Design the outer shell of a tracked pool robot. It covers the hull and includes the carrying handle in the nose. The styled surface is supplied. Datum: floor, midway between the axles; x forward, z up.

1. One hand lifts the robot by the nose: 150 N forward along x, as it hangs nose up.
2. A bulkhead at x 140 takes this load. It has ledges at z 128, 3.4 thick, with slots at x 157, y ±122, 6.8 fore and aft by 8.4 across.
3. The chassis rim lies at z 144, with 4.5 mm holes at x -118, -59 and 0, y ±154, reached from below.
4. Tracks turn with radius 66 about x ±147.5, z 66.
5. A side frame stands in the shell at z 176.3, with screw bosses at x -100 and 12, y ±150. It shows as a black band round the sides and tail, up to z 242.
6. A bumper fits under the nose at z 136.6, screwed from below at x 192, y ±35 and ±105.
7. Sun and chlorinated water; 20,000 a year.
8. A lid closes the top behind a seam that leans from x 32 at z 242 to x 47 at z 268. Ahead of it a front cover lies over the scoop, between the shell's two wings, which stand 136 mm from the middle at x 60 and 154 mm at x 180. Both keep a gap of 0.4 mm to the shell.

Sun and a large visible surface point to ASA, injection moulded with a 3 mm wall.

The handle is a bar left in front of a slot 214 mm wide, wide enough for any hand. A collar round the slot stiffens its edge. The pull leaves the shell through two pegs of 6.6 mm, which stand 4.5 mm down into the bulkhead's slots. They are cored to 3.6 mm against sink marks, which leaves 24 mm²: 75 N each gives 3.1 MPa in shear. Bending is worse: each peg hangs from a 9 mm boss, which joins the scoop's floor some 25 mm above the middle of the ledge. There the boss is 9.5 mm across with a 3 mm core, a section modulus of 83 mm³, and 75 N x 25 mm gives about 23 MPa. That is half the yield strength of ASA, some 45 MPa. The wall from which the boss hangs is worse off: round a stiff boss of 9.5 mm, a flat 3 mm wall sees 6 x 1875 / (2π x 4.75 x 3²), about 42 MPa. That is close to yield and leaves no margin for a jerk or for years of lifts, so the shell as drawn doesn't hold the lift safely. Each boss needs a 1.8 mm rib along x, from x 143 to 183 and from the scoop's floor down to z 130. It spreads the moment over 40 mm of wall, as a couple of some 70 N.

Six bosses of 9 mm stand on the chassis rim and rise to a 3 mm sill. The side frame rests on that sill and is screwed from below through it, so no screw shows. Four smaller bosses in the nose hold the bumper.

The arches have a radius of 73 mm, 7 mm clear of the tracks. Five 4 mm holes go through the handle area.

The model, in FreeCAD:

```python
"""Shell."""

import FreeCAD as App
import Part
from FreeCAD import Vector
from math import hypot, radians, sin, tan

WALL = 3
DRAFT, FINE = 1, 0.6  # degrees: on walls; on ribs, bosses and bores
SEAM = 0.4  # gap between the outer mouldings
LEAD_IN = 0.5  # chamfer on shafts, spigots and bores
FAR = 300  # reach of a cut that goes right through
SIDES = (-1, 1)  # right, left
PILOT = {2.9: 2.3, 3.5: 2.8, 4.2: 3.3}  # holes and bosses for the tapping screws
CLEAR = {2.9: 3.2, 3.5: 3.8, 4.2: 4.5, 3: 3.4}
BOSS = {2.9: 6.5, 3.5: 7.5, 4.2: 9}
SKIN = [(50, -203, 206, 187, 50, 40), (139, -197, 203, 183, 52, 42), (165, -194, 199, 181, 53, 43), (192, -190, 193, 178, 54, 45),
        (220, -186, 181, 175, 56, 50), (242, -182, 168, 172, 58, 55), (252, -179, 160, 166, 56, 57), (260, -174, 151, 155, 54, 57),
        (267, -166, 140, 139, 50, 55), (272, -157, 128, 119, 44, 50), (276, -143, 110, 88, 38, 42), (278, -95, 65, 36, 20, 20)]
BOW_TAIL, BOW_NOSE, BOW_SIDE, BOW_SPAN = 12, 4, 3, 180  # how far each face falls back from its middle, over that span
SILL_Z, DECK_Z = 176.5, 242  # lower and upper edge of the black band
BAND_TIP = [(112, SILL_Z), (130, 191), (104, DECK_Z)]
LID_SEAM = [(32, DECK_Z), (43, 256), (47, 268)]
ARCH_R = 73  # wheel arches
BUMPER_Z, BUMPER_X = 137, 131
BUMPER_SEAM = [(BUMPER_X + 6, 157), (160, 153), (180, 146), (194, BUMPER_Z)]
MOUTH_HALF = 148
SCOOP_Z, SCOOP_CORNER = 146, (62, 42)
SCOOP_HALF = [(20, 136), (60, 136), (100, 137), (140, 143), (180, 154), (220, 166)]  # x, half width of the scoop and of the cover above it
SLOT_HALF, SLOT_X = 107, 183  # hand slot
HANDLE_VENTS, VENT_D = [(193, -71), (193, 0), (193, 71), (166, -129), (166, 129)], 4
WHEELBASE, AXLE_Z = 295, 66
AXLE_X = WHEELBASE / 2
RIM_Z = 144
BULKHEAD_X = 140
SHELL_SCREWS = [(x, s * 154) for x in (-118, -59, 0) for s in SIDES]
HANDLE_PEGS = [(157, s * 122) for s in SIDES]
PEG_D = 6.6
LEDGE_Z = 128
BUMPER_SCREWS = [(192, y) for y in (-105, -35, 35, 105)]
FRAME_SCREWS, SILL_END_X = [(x, s * 150) for x in (-100, 12) for s in SIDES], 28

UP = Vector(0, 0, 1)
DOWN = Vector(0, 0, -1)
LEFT = Vector(0, 1, 0)


def slope(angle):
    return tan(radians(angle))


def block(x0, x1, y0, y1, z0, z1):
    return Part.makeBox(x1 - x0, y1 - y0, z1 - z0, Vector(x0, y0, z0))


def post(at, way, d, length, draft=FINE):
    """A round boss or core pin: d across where it starts, narrowing by the draft along its way."""
    return Part.makeCone(d / 2, d / 2 - length * slope(draft), length, Vector(*at), way)


def hole(at, way, d, length):
    return Part.makeCylinder(d / 2, length, Vector(*at), way)


def pilot(at, way, screw, length):
    """The cored hole for a tapping screw."""
    return post(at, way, PILOT[screw] + 0.15, length)


def spigot(at, way, d, length):
    """A post with a chamfer at its end."""
    shape = post(at, way, d, length)
    end = Vector(*at) + way * length
    return shape.makeChamfer(LEAD_IN, [e for e in shape.Edges if e.CenterOfMass.isEqual(end, 0.001)])


def outline(points, radii=()):
    """A closed wire through the points, with the corners in radii, (index, radius), rounded."""
    radii, corners, edges = dict(radii), [], []
    for i, p in enumerate(points):
        if i not in radii:
            corners.append([p])
            continue
        r = radii[i]
        back = (points[i - 1] - p).normalize()
        ahead = (points[(i + 1) % len(points)] - p).normalize()
        half = back.getAngle(ahead) / 2
        middle = p + (back + ahead).normalize() * (r / sin(half) - r)
        corners.append([p + back * (r / tan(half)), middle, p + ahead * (r / tan(half))])
    for a, b in zip(corners, corners[1:] + corners[:1]):
        if len(a) == 3:
            edges.append(Part.Arc(*a).toShape())
        edges.append(Part.LineSegment(a[-1], b[0]).toShape())
    return Part.Wire(edges)


def pad(at, w, l, r, height, draft=FINE):
    """A rounded rectangle, w by l where it starts, narrowing by the draft over its height."""
    x, y, z = at
    wires = []
    for rise in (0, height):
        less = rise * slope(draft)
        a, b = w / 2 - less, l / 2 - less
        points = [Vector(x + i * a, y + j * b, z + rise) for i, j in ((-1, -1), (1, -1), (1, 1), (-1, 1))]
        wires.append(outline(points, [(i, r - less) for i in range(4)]))
    return Part.makeLoft(wires, True, True)


def side(points):
    """The points of a side view (x, z), on the far right."""
    return [Vector(x, -FAR, z) for x, z in points]


def across(wire):
    """A side view, drawn through from right to left."""
    return Part.Face(wire).extrude(Vector(0, 2 * FAR, 0))


def even(rows, count):
    """Rows at even steps, on curves that pass through the given ones and never overshoot them."""
    steps = [hypot(b[0] - a[0], max(abs(v - u) for u, v in zip(a[1:4], b[1:4]))) for a, b in zip(rows, rows[1:])]
    rates = [[(v - u) / h for u, v in zip(a, b)] for a, b, h in zip(rows, rows[1:], steps)]
    slopes = [rates[0], *([2 * p * q / (p + q) if p * q > 0 else 0 for p, q in zip(a, b)] for a, b in zip(rates, rates[1:])), rates[-1]]
    out = []
    for i in range(count):
        s, k = i * sum(steps) / (count - 1), 0
        while k < len(steps) - 1 and s > steps[k]:
            s, k = s - steps[k], k + 1
        t, h = s / steps[k], steps[k]
        out.append([(1 + 2 * t) * (1 - t) ** 2 * a + t * (1 - t) ** 2 * h * p + t * t * (3 - 2 * t) * b + t * t * (t - 1) * h * q
                    for a, b, p, q in zip(rows[k], rows[k + 1], slopes[k], slopes[k + 1])])
    return out


def skin_poles(z, tail, nose, half, rear, front):
    """The poles of a section's left half, from the middle of the nose to the middle of the tail."""
    near, far = 0.55, 1.35
    run = (nose - far * front - tail - far * rear) / 3
    corner = lambda x, r, way: [(x, 0), (x, (half - far * r) / 3), (x, half - far * r), (x, half - near * r),
                                (x - way * near * r, half), (x - way * far * r, half), (x - way * (far * r + run), half)]
    middle, reach = (tail + nose) / 2, (nose - tail) / 2
    return [Vector(x - (x - middle) / reach * (BOW_NOSE if x > middle else BOW_TAIL) * (y / BOW_SPAN) ** 2,
                   y * (1 - BOW_SIDE / BOW_SPAN * ((x - middle) / BOW_SPAN) ** 2), z)
            for x, y in corner(nose, front, 1) + corner(tail, rear, -1)[::-1]]


def bspline(poles):
    inner = len(poles) - 4
    curve = Part.BSplineCurve()
    curve.buildFromPolesMultsKnots(poles, [4] + [1] * inner + [4], [float(k) for k in range(inner + 2)], False, 3)
    return curve.toShape()


def bezier(poles):
    curve = Part.BezierCurve()
    curve.setPoles(poles)
    return curve.toShape()


def skin(depth=0):
    """The body as one solid, or the room that lies so far under its surface."""
    net, sections = [skin_poles(*row) for row in even(SKIN, 26)], []
    for i, row in enumerate(net):
        poles = []
        for j, pole in enumerate(row):
            k = 0 if j < 2 else len(row) - 1 if j > len(row) - 3 else j  # the two halves meet without a crease
            round_it = row[k + 1] - row[k - 1] if k == j and 0 < j < len(row) - 1 else Vector(0, 1 if k == 0 else -1, 0)
            out = round_it.cross(net[min(i + 1, len(net) - 1)][k] - net[max(i - 1, 0)][k]).normalize()
            out = Vector(out.x, out.y, 0) if i == 0 else UP if i == len(net) - 1 else out
            poles.append(pole - out * depth)
        sections.append(Part.Wire([bspline(poles), bspline([Vector(p.x, -p.y, p.z) for p in poles[::-1]])]))
    return Part.makeLoft(sections, True, False, False, 8)


def bay(floor, corner, wider=0):
    """A trough along the top and the nose, between the shell's two wings."""
    sections = []
    for x, half in SCOOP_HALF:
        half, z, (a, b) = half + wider, floor - wider, (corner[0] + wider, corner[1] + wider)
        wall = lambda s, height: Vector(x, s * (half + (height - DECK_Z) * slope(DRAFT)), height)
        bottom = Part.LineSegment(Vector(x, a - half, z), Vector(x, half - a, z)).toShape()
        top = Part.LineSegment(wall(1, FAR), wall(-1, FAR)).toShape()
        bends, walls = [], []
        for s in SIDES:
            bends.append(bezier([Vector(x, s * (half - a), z), Vector(x, s * (half - 0.45 * a), z), wall(s, z + 0.45 * b), wall(s, z + b)]))
            walls.append(Part.LineSegment(wall(s, z + b), wall(s, FAR)).toShape())
        sections.append(Part.Wire([bottom, bends[1], walls[1], top, walls[0], bends[0]]))
    return Part.makeLoft(sections, True, False, False, 8)


def arch(x, y0, y1):
    """Room for the track all round the wheel at x."""
    return hole((x, y0, AXLE_Z), LEFT, 2 * ARCH_R, y1 - y0)


def under_bumper_seam():
    seam = Part.BSplineCurve()
    seam.interpolate(side(BUMPER_SEAM))
    rest = Part.makePolygon(side([BUMPER_SEAM[-1], (FAR, BUMPER_Z), (FAR, 0), (BUMPER_X, 0), (BUMPER_X, AXLE_Z + ARCH_R), BUMPER_SEAM[0]]))
    return across(Part.Wire([seam.toShape()] + rest.Edges))


def under_shell():
    """All that lies below the shell's lower edge."""
    nose = under_bumper_seam().cut(block(BULKHEAD_X, SLOT_X + 5, -MOUTH_HALF + 2, MOUTH_HALF - 2, LEDGE_Z - 1, FAR))  # the scoop reaches below the seam
    return block(-AXLE_X, BUMPER_X + 1, -FAR, FAR, 0, AXLE_Z + ARCH_R).multiFuse(
        [arch(-AXLE_X, -FAR, FAR), block(-FAR, 0, -FAR, FAR, 0, 112), nose])


def band(more=0):
    """The black band, seen from the side."""
    (x0, z0), (x1, z1), (x2, z2) = BAND_TIP
    return outline(side([(-FAR, z0 - more), (x0 + more, z0 - more), (x1 + 1.3 * more, z1), (x2 + more, z2 + more), (-FAR, z2 + more)]),
                   [(1, 25 + more), (2, 12 + more), (3, 14 + more)])


def behind_lid_seam(z=DECK_Z):
    foot = (LID_SEAM[0][0] - (DECK_Z - z) * 0.8, z)
    return across(outline(side([(-FAR, z), foot, *LID_SEAM[1:], (LID_SEAM[-1][0], FAR), (-FAR, FAR)]), [(2, 20), (3, 20)]))


def band_opening():
    return across(band(SEAM / 2))


def hand_slot(more=0, height=50, draft=DRAFT):
    return pad((SLOT_X - 40, 0, LEDGE_Z), 80 + 2 * more, 2 * (SLOT_HALF + more), 24 + more, height, -draft)


def handle_vents():
    return [hole((x, y, BUMPER_Z), UP, VENT_D, 25) for x, y in HANDLE_VENTS]


sill = SILL_Z - SEAM / 2

room = skin(WALL)
ahead_of_bulkhead = across(outline(side([(BULKHEAD_X + 2, LEDGE_Z), (FAR, LEDGE_Z), (FAR, FAR), (BULKHEAD_X + 0.2, FAR)])))
room = room.cut(bay(SCOOP_Z, SCOOP_CORNER, WALL).common(ahead_of_bulkhead))  # wall of the scoop
frame_sill = block(SILL_END_X - FAR, SILL_END_X, -FAR, FAR, sill - WALL, sill + WALL)  # sill under the frame
room = room.cut(frame_sill.cut(pad((0, 0, sill - WALL), 2 * 163, 2 * 143, 25, 2 * WALL, 0)))
room = room.cut([post((x, y, RIM_Z), UP, BOSS[4.2], sill - RIM_Z - 1, -FINE) for x, y in SHELL_SCREWS])
room = room.cut([post((x, y, LEDGE_Z), UP, BOSS[4.2], 32, -FINE) for x, y in HANDLE_PEGS])

shell = skin().cut(room)
shell = shell.cut(bay(SCOOP_Z, SCOOP_CORNER))
shell = shell.cut(band_opening())
shell = shell.cut(behind_lid_seam(DECK_Z - 2))
shell = shell.cut(under_shell())
collar = hand_slot(2.2, 30, 2).common(block(BULKHEAD_X + 5, FAR, -FAR, FAR, 0, FAR))
shell = shell.fuse(collar.cut(bay(SCOOP_Z, SCOOP_CORNER, WALL / 2)))  # the slot's collar
shell = shell.cut(hand_slot().translated(Vector(0, 0, -1)))
shell = shell.multiFuse([post((x, y, BUMPER_Z - SEAM), UP, BOSS[2.9], 8, -FINE) for x, y in BUMPER_SCREWS])
shell = shell.cut([pilot((x, y, BUMPER_Z - SEAM), UP, 2.9, 7.7) for x, y in BUMPER_SCREWS])
shell = shell.cut([core for x, y in SHELL_SCREWS for core in (pilot((x, y, RIM_Z), UP, 4.2, 15), post((x, y, sill), DOWN, 5, sill - RIM_Z - 17))])
shell = shell.multiFuse([spigot((x, y, LEDGE_Z), DOWN, PEG_D, 4.5) for x, y in HANDLE_PEGS])  # they hand the handle's load to the bulkhead
over_pegs = bay(SCOOP_Z, SCOOP_CORNER, 2.4)
shell = shell.cut([post((x, y, LEDGE_Z - 4.5), UP, 3.6, 35).cut(over_pegs) for x, y in HANDLE_PEGS])
shell = shell.cut([hole((x, y, sill), DOWN, CLEAR[4.2], WALL) for x, y in FRAME_SCREWS])
shell = shell.cut(handle_vents())

result = shell.removeSplitter()
Part.show(result)
```
